Below the fingers of a robot's gripper, this part covers the end of the grip motor and holds a camera and a lamp, each 14 mm across and 22 long, that look ahead at the fingertips. It stands on the front face of the gripper's case, 74 mm wide and reaching 72 mm below the hand's axis, where screws come through from inside 30 mm to each side, at 39 and 65 mm below the axis; the 26 mm motor, 52 mm below it, sticks 27 mm out of that face, and screw heads of the finger linkage sweep past 31.9 mm below the axis. The hand scrapes along walls and ground in the wet, the leads behind camera and lamp must be fixed after assembly, and we build 100 a year.

The linkage sets the roof: it lies 33.5 mm below the axis, 1.6 mm under the passing screw heads. Sides and bottom run flush with the case, so there is no step to catch on a wall.

It is 56 mm long, so that camera and lamp end 8 mm ahead of the motor and their leads have room to turn behind them. Their fronts stand out by 1 mm. Camera and lamp sit 23 mm to each side, in 14 mm holes through a 5 mm front wall.

I mill this cup from 6061, which stands scraping better than a thin plastic cover. The other walls are 2.5 mm. The pocket is 51 mm deep, so its inner corners have at least 6.5 mm radius for a stout 13 mm cutter. Bosses along the edges take the four M3 screws, tapped 9 mm deep from the open end.

Two small M3 ports in each side are there for the fitter to stake the leads with adhesive. The front one opens 31 mm from the cup's open end and 52 mm below the axis, right beside the leads, as the rear ends of camera and lamp lie 35 mm from the open end. At 45 mm it would open beside their bodies, 10 mm too far forward, and the adhesive would miss the leads. M3 set screws, 3 mm long, close the ports flush; button heads would stand 1.65 mm out of the sides and catch.

CAD program (build123d, mm):

```python
"""Gripper chin. x points forward, and the case's front face is at x = 268; z points up from the hand's axis."""

import math
from build123d import *

WALL = 2.5
CASE_X, CASE_HALF_W, CASE_Z, CHIN_END, CHIN_TOP = (212, 268), 37, (-72, 25), 324, -33.5
GRIP_TEETH = (25, 27)
GRIP_MOTOR_Z = -sum(GRIP_TEETH)
CHIN_PORTS = [(275, -49), (299, -52)]  # for staking the wires of camera and lamp; the second opens just behind their bodies. M3 x 3 set screws close them flush
CHIN_SCREWS = [(y, z) for y in (-30, 30) for z in (-39, -65)]
EYE_Y = 23
X = Vector(1, 0, 0)
Y = Vector(0, 1, 0)
Z = Vector(0, 0, 1)
CENTRE = [(0, 0)]
SKETCH_PLANES = {"x": (Plane.YZ, X), "y": (Plane.XZ, Y), "z": (Plane.XY, Z)}


def discs(d, points=CENTRE):
    with BuildSketch() as sketch:
        with Locations(*points):
            Circle(d / 2)
    return sketch.sketch


def rect(x0, x1, y0, y1, r=0):
    return outline([(x0, y0), (x1, y0), (x1, y1), (x0, y1)], r)


def slot(a, b, width):
    """A bar with round ends, from centre a to centre b."""
    with BuildSketch() as sketch:
        with Locations(((a[0] + b[0]) / 2, (a[1] + b[1]) / 2)):
            SlotCenterToCenter(math.dist(a, b), width, rotation=math.degrees(math.atan2(b[1] - a[1], b[0] - a[0])))
    return sketch.sketch


def outline(points, r=0):
    """A polygon with rounded corners; a point's third number is its own radius."""
    area = sum(a[0] * b[1] - a[1] * b[0] for a, b in zip(points, points[1:] + points[:1]))
    corners = [(Vector(p[:2]), p[2] if len(p) > 2 else r) for p in (points if area > 0 else points[::-1])]
    with BuildSketch() as sketch:
        Polygon(*[at for at, _ in corners], align=None)
        for radius in sorted({radius for _, radius in corners if radius}):
            fillet([v for v in sketch.vertices() if any(own == radius and (Vector(v) - at).length < 1e-4 for at, own in corners)], radius)
    return sketch.sketch


def laid(sketch, level, axis="z"):
    """The sketch across an axis. Its coordinates are (y, z) across x, (x, z) across y and (x, y) across z."""
    plane, way = SKETCH_PLANES[axis]
    return Pos(way * level) * plane.location * sketch


def pad(sketch, start, end, axis="z", mode=Mode.ADD):
    extrude(laid(sketch, min(start, end), axis), amount=abs(end - start), dir=SKETCH_PLANES[axis][1], mode=mode)


def pocket(sketch, start, end, axis="z"):
    pad(sketch, start, end, axis, Mode.SUBTRACT)


def holes(points, d, start, end, axis="z"):
    pocket(discs(d, points), start, end, axis)


def rim(part, axis, level):
    """The outer edges of the flat faces at that level."""
    return [e for face in part.faces().filter_by(axis).filter_by_position(axis, level - 0.01, level + 0.01) for e in face.outer_wire().edges()]


def milled(room, r):
    """What a cutter of that radius reaches of a room."""
    return Sketch([Face(room.face().outer_wire().offset_2d(-r).offset_2d(r))])


def with_bosses(room, bosses, width, r):
    """The room inside a shell, less bosses of (centre, a point in the wall)."""
    return milled(room - [slot(at, wall, width) for at, wall in bosses], r)


def case_section(top=CASE_Z[1]):
    return rect(-CASE_HALF_W, CASE_HALF_W, CASE_Z[0], top, 4)


def case_room(top=CASE_Z[1]):
    return rect(WALL - CASE_HALF_W, CASE_HALF_W - WALL, CASE_Z[0] + WALL, top - WALL)


with BuildPart() as chin:
    pad(case_section(CHIN_TOP), CASE_X[1], CHIN_END, "x")
    chamfer(rim(chin, Axis.X, CHIN_END), 2)
    bosses = [((y, z), (2 * y, z + math.copysign(30, z - GRIP_MOTOR_Z))) for y, z in CHIN_SCREWS]
    pocket(with_bosses(case_room(CHIN_TOP), bosses, 7, 6.5), CASE_X[1], CHIN_END - 5, "x")
    holes([(y, GRIP_MOTOR_Z) for y in (-EYE_Y, EYE_Y)], 14, CHIN_END - 5, CHIN_END, "x")
    holes(CHIN_SCREWS, 3, CASE_X[1], CASE_X[1] + 9, "x")
    holes(CHIN_PORTS, 3, -CASE_HALF_W, CASE_HALF_W, "y")

result = chin.part
```
